Each rotor of our flying toy car stands on a pod. The barrel is the pod's wall: it hides the motor, lets its heat out and carries the lid that holds the rotor's upper bush.

Zero is the rotor's axis; y runs outboard, z up from the floor. The barrel stands on the arm's deck at z 20 and ends at z 33.5. Outboard of y -1.5 the arm itself forms the wall, radius 6.8, up to z 22. Inside that wall, at its outboard end, a lip 7 wide, between radius 5.2 and 5.92, rises to z 22.9 and centres the barrel. The deck is 0.8 thick, with 1.6 holes at x ±4.2, y 0.3, open from below.

Inside are the motor, 7 across at y -6.85, up to z 32.4, the 2 mm rotor shaft, and two 0.8 leads beside it. The lid has three tabs, 4 wide and 4.4 long: two at 57 degrees either side of outboard, one at the inboard end. Their barbs catch at z 30.4. It also has two 1.7 pegs, 1.6 long, above the deck's holes.

The wheel's inner face comes in to y 9.55. Flight puts under 1 N sideways on the bush; crashes put more. 400,000 a year.

Flight loads are small, so weight rules: PP, moulded, with a 0.8 mm wall. The outline is two joined rounds, radius 6.8 mm about the rotor and 5.15 mm about the motor. The second leaves about 0.8 mm of air round the motor and room for the lid's catch. Only the bridge at the inboard catch comes nearer. With 0.03 mm of air there, moulding scatter could close the gap, so that the motor jams or is pushed aside. So the bridge's inner face stands 3.65 mm from the motor's axis; that gives 0.15 mm of air and leaves the bridge 0.57 mm thick, still deeper than the barb's 0.4 mm hold.

Two posts stand over the deck's holes. Below they take 1.4 mm screws from underneath; above they open into sockets for the lid's pegs, so the bush's side load goes straight down them. Ties join them to the wall.

At each tab the wall has a notch, with a bridge behind it. The bridge's underside is at z 30.6, 0.2 mm above the barb, so the catch drops in despite moulding scatter.

Three vents a side reach 5.2 mm up from the deck. They are open at the bottom and their sides lean 3 degrees, so blades in the mould form them without slides. Three small posts stand outboard. The middle one's thick foot takes the gate, hidden behind the wheel.

The model, in build123d:

```python
"""Pod barrel."""

import functools
import math
from build123d import *

WALL = 0.8
DRAFT = 0.7
SLOPE = math.tan(math.radians(DRAFT))
BLADE_SHUT_OFF = math.tan(math.radians(3))
SMALL_PILOT = 1.1
SMALL_CLEAR = 1.6
SMALL_BOSS = 2.8
POD_R = 6.8
POD_MOTOR_R = 5.15
POD_Z = 20.0
POD_TOP = 33.5
POD_SEAM, POD_SEAM_Y = 22, -1.5  # outboard of this y the arm rises into the wide barrel's wall
BARREL_SCREWS = [(4.2, 0.3), (-4.2, 0.3)]
TAB_W, TAB_H, TAB_ANGLE = 4.0, 4.4, 57
BARB_Z = 30.4
BRIDGE = 0.77
BRIDGE_Z = BARB_Z + 0.2  # the bridge's underside leaves the barb room to drop in
VENT_ANGLES, VENT_W, VENT_H = (15, -20), 0.9, 5.2  # 0.9 wide at the top and wider below: their sides lean, for the mould's shut-off
MODULE = 0.4
GEAR_TEETH = 24
PINION_TEETH = 10
MOTOR_Y = -MODULE * (GEAR_TEETH + PINION_TEETH) / 2 - 0.05  # the mesh neither binds nor skips at 0.1 more or less
MOTOR_D = 7


def both_sides(half):
    """A closed outline in plan from its half at +y."""
    return [*half, *[(x, -y) for x, y in reversed(half) if y]]


def prism(points, z0, z1):
    return Solid.extrude(Face(Wire.make_polygon([(*p, z0) for p in points])), (0, 0, z1 - z0))


def post(x, y, d, tip, root, slope=SLOPE):
    """A drafted round boss or core pin: d across at its tip, wider toward its root."""
    way = math.copysign(1, root - tip)
    return Solid.make_cone(d / 2, d / 2 + slope * abs(root - tip), abs(root - tip), Plane((x, y, tip), x_dir=(-1, 0, 0), z_dir=(0, 0, way)))


def pin(x, y, d, z0, z1):
    return Solid.make_cylinder(d / 2, abs(z1 - z0), Plane((x, y, min(z0, z1))))


def rib(x0, x1, y0, y1, tip, root, slope=SLOPE):
    """A drafted block or pocket: this size at its tip, wider toward its root."""
    grow = slope * abs(root - tip)
    return Solid.make_loft([Wire.make_polygon([(x0 - g, y0 - g, z), (x1 + g, y0 - g, z), (x1 + g, y1 + g, z), (x0 - g, y1 + g, z)])
                            for g, z in ((0, tip), (grow, root))], ruled=True)


@functools.cache
def eight(z0, z1, wall=0.0):
    """The pod's outline, two barrels side by side, drafted inward from z0 to z1."""
    shrink = lambda z: wall + SLOPE * (z - POD_Z)
    return Solid.make_cone(POD_R - shrink(z0), POD_R - shrink(z1), z1 - z0, Plane((0, 0, z0), x_dir=(0, -1, 0))).fuse(
        Solid.make_cone(POD_MOTOR_R - shrink(z0), POD_MOTOR_R - shrink(z1), z1 - z0, Plane((0, MOTOR_Y, z0), x_dir=(0, 1, 0))))


def pod_collar(gap=0.0):
    """The foot of the wide barrel's wall, which belongs to the arm."""
    top = POD_SEAM + gap
    outside = Solid.make_cone(POD_R + gap, POD_R + gap - SLOPE * (top - POD_Z), top - POD_Z, Plane((0, 0, POD_Z), x_dir=(0, -1, 0)))
    return outside & prism(both_sides([(-9, 9), (9, 9)]), 0, 30).moved(Pos(0, 9 + POD_SEAM_Y - gap))


def at_tabs(section, width, tip, root, least=0.0, slope=SLOPE):
    """At each of the lid's three tabs, a strip that follows the barrel's wall, drafted from tip to root.
    section: (depth behind the face of the barrel's rim, z); it comes no nearer to the barrel's axis than least."""
    spots = [(Rot(0, 0, side * TAB_ANGLE), POD_R) for side in (-1, 1)] + [(Pos(0, MOTOR_Y) * Rot(0, 0, 180), POD_MOTOR_R)]
    strips = []
    for spot, r in spots:
        rim = r - SLOPE * (POD_TOP - POD_Z)
        ring = Solid.revolve(Face(Wire.make_polygon([(max(rim - depth, least), 0, z) for depth, z in section])), 180, Axis.Z)
        strips.append(spot * (ring & rib(-width / 2, width / 2, 1, 9, tip, root, slope)))
    return strips


TAB_Z = POD_TOP - TAB_H


def tab_notches():
    """Where the tabs lie in the barrel's wall, and their barbs under its bridges."""
    floor, top = TAB_Z - 0.12, POD_TOP + 0.5
    return at_tabs([(-0.5, floor), (1.0, floor), (1.0, BRIDGE_Z), (BRIDGE, BRIDGE_Z), (BRIDGE, top), (-0.5, top)], TAB_W + 0.24, floor, top)


def vents():
    spots = [Pos(0, MOTOR_Y) * Rot(0, 0, 90 + side * (90 - a)) * Pos(POD_MOTOR_R - 0.5, 0) for a in VENT_ANGLES for side in (-1, 1)]
    spots += [Rot(0, 0, 90 + side * 118) * Pos(POD_R - 0.5, 0) for side in (-1, 1)]
    return [spot * rib(-1.0, 1.2, -VENT_W / 2, VENT_W / 2, POD_Z + VENT_H, POD_Z - 1, BLADE_SHUT_OFF) for spot in spots]


GUARD_TUBES = [(0, 7.4, 3.0, 30.5), (-2.9, 6.7, 2.4, 25.5), (2.9, 6.7, 2.4, 25.5)]


@functools.cache
def make_pod_barrel():
    with BuildPart() as barrel:
        add(eight(POD_Z, POD_TOP))
        add([post(x, y, d, top, POD_Z) for x, y, d, top in GUARD_TUBES])
        add([eight(POD_Z - 1, POD_TOP + 1, WALL), pod_collar(0.05)], mode=Mode.SUBTRACT)
        top = POD_TOP - 0.1
        add(at_tabs([(0.4, BRIDGE_Z), (1.55, BRIDGE_Z), (1.55, top), (0.4, top)], TAB_W + 1.6, BARB_Z, POD_TOP, MOTOR_D / 2 + 0.15))  # bridges; the inboard one clears the motor by 0.15
        for x, y in BARREL_SCREWS:  # hollow posts, tied to the wall
            add([post(x, y, SMALL_BOSS, POD_Z, top), rib(*sorted((x, 1.48 * x)), y - 0.7, y + 0.1, POD_SEAM + 0.05, top)])
            add([pin(x, y, SMALL_PILOT, POD_Z, POD_Z + 5), post(x, y, SMALL_CLEAR, POD_Z + 5, POD_TOP)], mode=Mode.SUBTRACT)
        add([*tab_notches(), *vents()], mode=Mode.SUBTRACT)
        x, y, _, top = GUARD_TUBES[0]
        add(pin(x, y + 0.1, 1.1, top, top - 3), mode=Mode.SUBTRACT)
    return barrel.part


result = make_pod_barrel()
```
